Through an opening in its top, 141 mm wide and 71 mm long, a gearbox receives its largest wheel, and this cover then closes the opening over a flat gasket. Measured from the middle of the front edge of the case's top face, which is 147 mm wide there and 150 mm at the back, there are M5 threads at 7 mm on the centre line, at 9 mm and 63 mm to each side, and at 79.5 mm and 63 mm to each side; at 86 mm the case steps up by 22 mm. The opening runs from 3 mm to 74 mm behind that edge, and at its front the case's metal reaches into it to carry the three front threads. A breather limits the pressure inside to 0.05 bar, the plant is dusty and hosed down, a 34 x 56 mm label must find a flat place on top, and 6,000 covers are needed a year.

Pressure is no load here: 0.005 MPa on 141 x 71 mm is 50 N. What matters is that the rim stays flat on the gasket between screws, above all at the back, where the two screws are 126 mm apart. The cover is therefore a hollow roof that rises from about 11 mm at the front to 20.5 mm at the back, so its deepest section bridges that gap. The slope also takes the label.

It is die cast in A380 with a roof about 4 mm thick. The hollow and the screw recesses all open up or down, so the die needs no slides. Only the sealing face, with 0.5 mm of stock, and the screw holes are machined.

The screws sit in recesses on 4.5 mm of metal, in solid bosses. The rear pair are 5.8 mm from the back edge and their recesses are about 6 mm in radius at the top. A round recess would leave a torn edge there, so these two run out through the back.

The middle front recess runs straight out too, through the sloping front face, and is about 11.9 mm wide at the top like the rear pair. A round one would break through that face: above its floor would stand a sliver 0.8 mm high and at most 0.2 mm thick, which wouldn't cast cleanly.

The part in CadQuery (millimetres):

```python
"""Top cover. X runs across from the middle, Y toward the back with the case's front edge at 44, and Z up from the cover's sealing face."""

import cadquery as cq

FRONT = 44
STEP = 130
STOCK = 0.5
WALL = 4


def both(half):
    """A symmetric outline or pattern from its right half."""
    return [*half, *[(-x, y) for x, y in reversed(half)]]


CLEAR = {3: 3.4, 4: 4.5, 5: 5.5, 6: 6.6, 8: 8.4, 10: 11}
CASE_W = 73.5
COVER_SCREWS = [(0, 51), *both([(63, 53), (63, 123.5)])]
COVER_END, COVER_LIP, COVER_FRONT_H, COVER_H, COVER_RIDGE, COVER_SEAT = 129.3, 3, 10.5, 20.5, 111, 4.5


def cover_shape(inset):
    """The cover's roof, X across and Y along the case, or the hollow under it."""
    side = CASE_W + 0.7 - 1.5 * inset
    across = (
        cq.Workplane("XZ")
        .polyline(both([(side + 0.3, -5), (side, COVER_LIP), (side - 27, COVER_LIP + 23)]))
        .close()
        .extrude(-STEP)
    )
    return (
        cq.Workplane("YZ")
        .polyline([
            (FRONT + inset, -STOCK - inset),
            (COVER_END - 1.5 * inset, -STOCK - inset),
            (COVER_END - 1.5 * inset - 0.6, COVER_H - inset),
            (COVER_RIDGE, COVER_H - inset),
            (FRONT + inset + 2.5, COVER_FRONT_H + 0.37 - inset),
        ])
        .close()
        .extrude(80, both=True)
        .intersect(across)
        .edges()
        .filter(lambda e: e.Center().z > -inset)
        .fillet(1.5)
    )


bosses = (
    cq.Workplane("XY", origin=(0, 0, COVER_H))
    .pushPoints(COVER_SCREWS)
    .circle(9.5)
    .extrude(-(COVER_H + 6), taper=2)
)

round_recesses = (
    cq.Workplane("XY", origin=(0, 0, 22))
    .pushPoints([(x, y) for x, y in COVER_SCREWS if x and y < COVER_RIDGE])
    .circle(6.3)
    .extrude(COVER_SEAT - 22, taper=2)
)

# the rear recesses run out to the step, and the middle one through the front
open_outline = (
    cq.Sketch()
    .push([(x, y + (15 - 6.3) / 2 * (1 if y > COVER_RIDGE else -1)) for x, y in COVER_SCREWS if not x or y > COVER_RIDGE])
    .rect(2 * 6.3, 15 + 6.3)
    .reset()
    .vertices()
    .fillet(6)
)
open_recesses = (
    cq.Workplane("XY", origin=(0, 0, 22))
    .placeSketch(open_outline)
    .extrude(COVER_SEAT - 22, taper=2)
)

screw_holes = cq.Workplane("XY").pushPoints(COVER_SCREWS).circle(CLEAR[5] / 2).extrude(COVER_H)
below = cq.Workplane("XY", origin=(0, 0, -20)).box(200, 300, 20, centered=(True, True, False))

result = (
    cover_shape(0)
    .cut(cover_shape(WALL).cut(bosses))
    .cut(round_recesses)
    .cut(open_recesses)
    .cut(below)
    .cut(screw_holes)
)
```
